- Two jobs at the near end of a slide module: support the free end of the ball screw, and stop the carriage if it overruns.
- Datum: the base's seat, and the inner face of the end plate (x = 0).
- Bearing: 28 outside, 8 wide, axis 26.5 above the seat. It must slide along its bore, as the screw and the aluminium base grow differently.
- Two buffers, 15 in diameter with 8 mm M4 studs: centres y ±28, 44.5 above the seat, standing on a face at x = 29.
- Room: the cover's ribs leave 72 between them, and its skin begins 58 above the seat. With the buffers fully pressed, the carriage and nut bracket reach x = 42.
- Blow: up to 5.2 kN in all, toward the end plate.
- It is lowered or slid in after the screw and fixed from above. It must come off for service.
- 600 a year.

The blow governs the shape. It acts 44.5 mm above the seat and tips the housing toward the end plate, so the inner side lifts. A 12 mm foot on that side puts two M5 screws 32 mm from the tipping edge, and each carries 5,200 × 44.5 / 32 / 2 = 3.6 kN.

Two 6 mm dowels in the foot take the sliding force and fix the bore's place. Their holes here are a slip fit, and they have pulling threads, because the closed bore keeps the housing from lifting off the bearing. For service the cover, the end plate and the buffers, which stand over the dowels, come off first. With the dowels drawn and the screws out, the housing then slides off toward the end.

The body is a block 70 mm wide and 26 mm thick, milled from 6061-T6. Bending peaks 9 mm below the bore's axis, at 5,200 × 27 / (48.5 × 26² / 6) = 26 MPa.

The 28 mm bore runs straight through with no shoulder, which lets the bearing slide either way. It is placed from the sole and dowel holes. The two M4 buffer threads are 10 mm deep for 8 mm studs. The top ends at 52.5 mm, clear of the cover.

CAD program (OpenSCAD, mm):

```openscad
/*
Floating housing.

x = 0 is its outer face, 3 from the end plate; z = 0 lies 9.5 below the base's seat, so the sole is at z = 9.5.
*/

$fn = 96;

STROKE = 700;
OVERTRAVEL = 10;
CARRIAGE_X = 836;  // middle of the carriage at the motor end of its stroke
AXIS_Z = 36;  // screw and motor
PITCH_M4 = 0.7;
CLEARANCE_M5 = 5.5;
PULL_SLIP_D = 6.02;
LEAD_IN = 0.5;
PAD_Z = 9.5;
CARRIAGE_L = 144;
BEARING_D = 28;
FLOAT_X = 3;
FLOAT_W = 70;
FLOAT_FOOT = 12;  // the foot lies on the side that a blow on the buffers lifts
FLOAT_FOOT_Z = 17;
FLOAT_SCREW_Y = 15;
FLOAT_DOWEL_Y = 27;
BUFFER_L = 25;
BUFFER_Y = 28;
BUFFER_Z = 54;
BUFFER_THREAD = 10;
STOP_TOP_Z = 62;
NUT_BRACKET_X = CARRIAGE_X - CARRIAGE_L / 2;
NEAR_STOP_X = NUT_BRACKET_X - STROKE - OVERTRAVEL - BUFFER_L;
FLOAT_L = NEAR_STOP_X - FLOAT_X;
eps = 0.01;

function both_sides(x, y) = [for (side = [1, -1]) [x, side * y]];

FLOAT_FOOT_HOLES = both_sides(FLOAT_L + FLOAT_FOOT / 2, FLOAT_SCREW_Y);
FLOAT_DOWELS = both_sides(FLOAT_L + FLOAT_FOOT / 2, FLOAT_DOWEL_Y);
BUFFERS = [[BUFFER_Y, BUFFER_Z], [-BUFFER_Y, BUFFER_Z]];

// Children on a level face at the (x, y) places; their +z points out of the metal.
module on_top(places, z) {
    for (p = places)
        translate([p[0], p[1], z])
            children();
}

// Children on an end face at the (y, z) places; their +z points out of the metal.
module on_end(places, x) {
    for (p = places)
        translate([x, p[0], p[1]])
            rotate([0, 90, 0])
                children();
}

module hole(d, depth) {
    translate([0, 0, -depth])
        cylinder(d = d, h = depth + eps);
}

function drilled_depth(pitch, thread) = thread + 3 * pitch;

module tapped_hole(size, pitch, thread) {
    hole(size, thread);
    hole(size - pitch, drilled_depth(pitch, thread));
}

module lead_in(d) {
    translate([0, 0, -LEAD_IN])
        cylinder(r1 = d / 2, r2 = d / 2 + LEAD_IN + eps, h = LEAD_IN + eps);
}

module housing() {
    difference() {
        translate([0, -FLOAT_W / 2, PAD_Z]) {
            cube([FLOAT_L, FLOAT_W, STOP_TOP_Z - PAD_Z]);
            cube([FLOAT_L + FLOAT_FOOT, FLOAT_W, FLOAT_FOOT_Z - PAD_Z]);
        }
        on_end([[0, AXIS_Z]], FLOAT_L) {
            hole(BEARING_D, FLOAT_L + eps);
            lead_in(BEARING_D);
        }
        on_end(BUFFERS, FLOAT_L)
            tapped_hole(4, PITCH_M4, BUFFER_THREAD);
        on_top(FLOAT_FOOT_HOLES, FLOAT_FOOT_Z)
            hole(CLEARANCE_M5, FLOAT_FOOT_Z - PAD_Z + eps);
        on_top(FLOAT_DOWELS, FLOAT_FOOT_Z)
            hole(PULL_SLIP_D, FLOAT_FOOT_Z - PAD_Z + eps);
    }
}

housing();
```
